A robot's forearm bolts to its roll reducer through an adapter that also has to shelter the reducer's fixed screws from chips and coolant. Taking the reducer's output face as zero and forward as positive, the output is 97 mm across with twelve M5 on a 72 mm circle and a 5 mm pin at 36 mm radius; the forearm has a 104 mm bore 4 mm deep, twelve 6.6 mm holes on a 132 mm circle through a 10 mm flange, and a hole for a 5 mm pin at 66 mm radius. The fixed screw heads reach out to 141 mm diameter between -14 and -9 mm, and the fixed flange, 147 mm across, starts at -14 mm, behind a 115 mm body that ends at -1.5 mm. A 17 mm tube turns through the middle, inside the reducer's hollow input shaft, which is 44 mm across, spins much faster than the output and ends at 1 mm. The joint takes 133 N m of torque and, at the reducer's static limit, 1,600 N m of bending, and 1,500 are needed a year.

Two bolt circles, one well inside the other, call for a stepped disc. It is turned from hollow C45 bar, because both screw rings load it hard. At the static limit the worst M5 sees 4 × 1,600 / (12 × 0.072) = 7.4 kN, and steel keeps 7 mm under those heads from yielding.

A recess 0.8 mm deep centres the disc on the 97 mm output. A spigot of 103.9 mm, 3 mm high, centres the forearm. The M5 heads are sunk 6 mm, so the forearm closes over them. Where the M6 threads run, the disc is 14 mm thick and the screws find full length.

A skirt 152 mm outside and 143 mm inside reaches back 13 mm over the fixed screw heads and ends a millimetre short of the fixed flange. The 48 mm bore clears the input shaft, which stands 1 mm into it, by 2 mm all round, so it must not be made much smaller; round the tube it leaves ample room. An 8 mm slot in the rim takes a gauge key for zeroing.

The part in build123d (millimetres):

```python
"""Roll flange."""

import math
from collections import namedtuple
from build123d import *

FIT = 0.03  # comes off a pilot
PITCH = {3: 0.5, 4: 0.7, 5: 0.8, 6: 1, 8: 1.25, 10: 1.5, 12: 1.75, 14: 1, 16: 2, 20: 1.5}
KEYS = {8: (2, 2, 1.2), 11: (4, 4, 2.5), 14: (5, 5, 3), 22: (6, 6, 3.5), 28: (8, 7, 4)}  # DIN 6885 by shaft: width, height, seat depth
Circlip = namedtuple("Circlip", "t groove width lug band gap")
CIRCLIPS = {8: Circlip(0.8, 7.6, 0.9, 3.2, 1.5, 1.8), 20: Circlip(1.2, 19, 1.3, 4, 2.6, 3.6)}  # DIN 471 by shaft
ZERO_SLOT, ZERO_DEPTH = 8, 3  # one on each side of every joint: at the axis's zero a gauge key enters both
ROLL_FLANGE_T = 10
Bore = namedtuple("Bore", "on d depth cored lead boss above", defaults=(0, 0, 0, 0, 0))  # cored: the hole as cast; lead: chamfer of a fit; boss: what stays standing
Pocket = namedtuple("Pocket", "on outline depth above", defaults=(0, 0))
Holes = namedtuple("Holes", "on at d depth sink above reamed", defaults=(None, 0, False))  # sink: diameter and depth of a counterbore or spot face
Threads = namedtuple("Threads", "on at d depth through pitch pointed", defaults=(0, None, False))  # through: depth of a core hole that breaks out
Backface = namedtuple("Backface", "on d boss depth", defaults=(5,))  # the far side of a flange, cut from its rim
Flank = namedtuple("Flank", "on length depth")  # an upright face along the plane's X, cut by the side of a mill; the metal lies toward the piece's -Y
Keyseat = namedtuple("Keyseat", "shaft z length")
Rim = namedtuple("Rim", "on outline depth width", defaults=(15,))  # what the side of a mill takes from around an outline
Groove = namedtuple("Groove", "shaft z")  # for a circlip, from z downward
Round = namedtuple("Round", "outside inside", defaults=((),))  # corners (diameter, z) from the lower end to the upper


def face(way, x=0, y=0, z=0):
    """The plane through a point that looks that way."""
    across, out = {"+X": ((0, 1, 0), (1, 0, 0)), "-X": ((0, -1, 0), (-1, 0, 0)), "+Y": ((-1, 0, 0), (0, 1, 0)),
                   "-Y": ((1, 0, 0), (0, -1, 0)), "+Z": ((1, 0, 0), (0, 0, 1)), "-Z": ((1, 0, 0), (0, 0, -1))}[way]
    return Plane((x, y, z), across, out)


def polar(r, degrees, x=0, y=0):
    return x + r * math.cos(math.radians(degrees)), y + r * math.sin(math.radians(degrees))


def bolt_circle(d, count, start=0):
    return [polar(d / 2, start + 360 * k / count) for k in range(count)]


def grown(outline, by):
    return [(x, y, r + by) for x, y, r in outline]


def arcs_of(outline):
    """Start, middle, end and radius of each arc of an outline."""
    ways = [math.degrees(math.atan2(b[1] - a[1], b[0] - a[0]) + math.asin((a[2] - b[2]) / math.dist(a[:2], b[:2]))) for a, b in zip(outline, outline[1:] + outline)]
    arcs = []
    for (x, y, r), come, go in zip(outline, ways[-1:] + ways, ways):
        swept = (go - come) % 360 - (360 if r < 0 else 0)
        arcs.append((*(polar(r, come - 90 + swept * k / 2, x, y) for k in range(3)), r))
    return arcs


def sketch(outline, on=Plane.XY):
    if len(outline) == 1:
        x, y, r = outline[0]
        return on * Face(Wire.make_circle(r, Plane((x, y, 0), (*polar(1, -55), 0))))
    arcs, edges = arcs_of(outline), []
    for arc, after in zip(arcs, arcs[1:] + arcs):
        edges += [Edge.make_three_point_arc(*arc[:3]), Edge.make_line(arc[2], after[0])]
    return on * Face(Wire(edges))


def half_section(corners, on=Plane.XY):
    """The sketch of a round body from its corners (diameter, z)."""
    return on * Face(Wire.make_polygon([(d / 2, 0, z) for d, z in corners]))


def spun(corners, on=Plane.XY):
    return Solid.revolve(half_section(corners, on), 360, Axis(on.origin, on.z_dir))


def ring(d, bore, z0, z1, on=Plane.XY):
    return spun([(bore, z0), (d, z0), (d, z1), (bore, z1)], on)


def steps(z, *lands, lead=0.5, bore=False):
    """Corners of a stepped shaft or bore that starts at z; each land is (diameter, the z where it ends). Outer edges get a lead-in."""
    corners, side = [], -1 if bore else 1
    for k, (d, end) in enumerate(lands):
        proud = [n in (-1, len(lands)) or side * (d - lands[n][0]) > 4 * lead for n in (k - 1, k + 1)]
        corners += [(d - 2 * side * lead, z), (d, z + lead)] if proud[0] else [(d, z)]
        corners += [(d, end - lead), (d - 2 * side * lead, end)] if proud[1] else [(d, end)]
        z = end
    return corners


def turned(piece):
    axis = [(0, piece.outside[0][1]), (0, piece.outside[-1][1])]
    return half_section([*piece.outside, *(piece.inside or axis)[::-1]])


def core_hole(cut):
    """Diameter and depth of the hole that is drilled for a thread."""
    pitch = cut.pitch or PITCH[cut.d]
    return cut.d - pitch, cut.through or cut.depth + 3 * pitch


def pilot_hole(cut):
    """Diameter and depth of the hole that is drilled for a reamer."""
    return cut.d - 0.2, cut.depth + 1


def key_pocket(cut):
    w, _, deep = KEYS[cut.shaft]
    return Pocket(face("+X", cut.shaft / 2, 0, cut.z), [(0, side * (cut.length - w) / 2, w / 2) for side in (-1, 1)], deep, 0.2)


def cutters(cut):
    """The solids that a machined feature takes away."""
    if isinstance(cut, Pocket):
        return [Solid.extrude(sketch(cut.outline, cut.on.offset(-cut.depth)), cut.on.z_dir * (cut.depth + cut.above))]
    if isinstance(cut, Flank):
        return [Solid.extrude(Face.make_rect(cut.length, 10, Plane(cut.on.origin + (0, 5, 0))), cut.on.z_dir * -cut.depth)]
    if isinstance(cut, Backface):
        return [ring(cut.d, cut.boss, -cut.depth, 0, cut.on)]
    if isinstance(cut, Rim):
        outer, inner = (cutters(Pocket(cut.on, grown(cut.outline, by), cut.depth, 1))[0] for by in (cut.width, 0))
        return [outer - inner]
    if isinstance(cut, Keyseat):
        return cutters(key_pocket(cut))
    if isinstance(cut, Groove):
        return [ring(cut.shaft + 1, CIRCLIPS[cut.shaft].groove, cut.z - CIRCLIPS[cut.shaft].width, cut.z)]
    if isinstance(cut, Bore):
        wall = [(cut.d, -cut.lead), (cut.d + 2 * cut.lead, 0)] if cut.lead and not cut.boss else [(cut.d, cut.above)]
        boss = [(cut.boss - 2 * cut.lead, 0), (cut.boss, -cut.lead)] if cut.lead and cut.boss else [(cut.boss, cut.above)]
        return [spun([(cut.boss, -cut.depth), (cut.d, -cut.depth), *wall, *boss], cut.on)]
    if isinstance(cut, Threads):
        lands, top = [(cut.d, cut.depth), core_hole(cut)][:1 if cut.through == cut.depth else 2], 0
    else:
        lands, top = [cut.sink] * bool(cut.sink) + [(cut.d, cut.depth)] + [pilot_hole(cut)] * cut.reamed, cut.above
    corners = [(0, top)]
    for d, depth in lands:
        corners += [(d, corners[-1][1]), (d, -depth)]
    tip = corners[-1][1] - 0.3 * corners[-1][0] * (isinstance(cut, Threads) and cut.pointed)
    return [spun([*corners, (0, tip)], cut.on.shift_origin(cut.on.from_local_coords(p))) for p in cut.at]


def machine(cuts):
    """Cuts a piece's named features, in turn."""
    for cut in cuts.values():
        add(cutters(cut), mode=Mode.SUBTRACT)


def zero_slot(on, r0, r1, angle, above=0):
    return Pocket(on, [(*polar(r, angle), ZERO_SLOT / 2) for r in (r0, r1)], ZERO_DEPTH, above)


FOREARM_HOLES = bolt_circle(132, 12, 15)
ROOT_DOWEL = (66, 0)
ROLL_OUTPUT_HOLES = bolt_circle(72, 12)
ROLL_DOWEL = polar(36, 15)
ROLL_FLANGE = Round(steps(-13, (152, ROLL_FLANGE_T), (104 - 3 * FIT, ROLL_FLANGE_T + 3)), steps(-13, (143, -4), (120, -0.8), (97, 0), (48, ROLL_FLANGE_T + 3), lead=0.3, bore=True))
ROLL_FLANGE_CUTS = {"output screws": Holes(face("+Z", z=ROLL_FLANGE_T + 3), ROLL_OUTPUT_HOLES, 5.5, ROLL_FLANGE_T + 3, (10, 6)),
                    "forearm threads": Threads(face("+Z", z=ROLL_FLANGE_T), FOREARM_HOLES, 6, ROLL_FLANGE_T + 4, ROLL_FLANGE_T + 4),
                    "output dowel hole": Holes(face("+Z", z=ROLL_FLANGE_T + 3), [ROLL_DOWEL], 5, ROLL_FLANGE_T + 4, reamed=True),
                    "forearm dowel hole": Holes(face("+Z", z=ROLL_FLANGE_T), [ROOT_DOWEL], 5, 8, reamed=True),
                    "zero slot": zero_slot(face("+Y", y=76), -14, ROLL_FLANGE_T + 1, 90)}
blank = ROLL_FLANGE
cuts = ROLL_FLANGE_CUTS

with BuildPart() as piece:
    revolve(turned(blank), Axis.Z)
    machine(cuts or {})

result = piece.part
```
